We need 6,000 a year of a small insulator for the clamped columns of a resistor bank. It carries a live cable plate and parts it from the steel spacer underneath.

Take the plate's underside as datum, on the column's axis. The plate is 3 mm thick and 40 mm wide, with a 21 mm hole that your part must centre. Above the plate lies a ceramic bushing with a pocket of 21 mm, 4 mm deep, which must be centred as well. The spacer below is a tube of 23.8 mm outside and 15.8 mm inside, cut to suit your height. An insulating sleeve of 14.5 mm runs through everything.

The column is clamped at 2.5 kN. Allow at least 10 mm of surface path from plate to spacer, in dusty air beside resistors at about 400 °C. Stay within 25 mm of the axis, because a clamp plate lies beyond.

Heat from the resistors rules out plastics, so this is steatite, die-pressed, glazed and fired. The clamped faces and the fits stay unglazed. A flange with a spigot on one side and a straight bore has no undercut, so it leaves the die directly.

The flange is 38 mm across and 4 mm thick. From the plate, the surface runs down the rim and 6.6 mm inward to the spacer, about 11 mm in all with the 0.5 mm chamfer.

The spigot is 20 mm across and 6 mm high. It passes through the plate and reaches 3 mm into the bushing's pocket, 1 mm short of its floor, so the clamp force stays on the flange. It has 0.5 mm of play a side, since fired steatite strays by about 1%, or 0.2 mm here. The 16 mm bore clears the sleeve and leaves the spigot a 2 mm wall.

The spacer reaches 1.4 mm under the plate all round. Even if only that ring of 99 mm² carried the load, 2,500 / 99 = 25 MPa of compression is little for steatite.

The model, in CadQuery:

```python
"""Cable bush. Carries a cable plate at z = 0; its spigot passes through the plate into the bushing above."""

import cadquery as cq

BUSH_BORE = 16
SPIGOT_H = 6
BUSH_CHAMFER = 0.5
CABLE_BUSH_D, CABLE_BUSH_H = 38, 4  # 11 of creepage from a cable plate to its spacer
CABLE_SPIGOT_D = 20

bush = (
    cq.Workplane("XY")
    .circle(CABLE_BUSH_D / 2)
    .extrude(-CABLE_BUSH_H)
    .faces(">Z")
    .workplane()
    .circle(CABLE_SPIGOT_D / 2)
    .extrude(SPIGOT_H)
    .faces(">Z")
    .workplane()
    .hole(BUSH_BORE)
    .faces("<Z")
    .edges()
    .chamfer(BUSH_CHAMFER)
)

result = bush
```
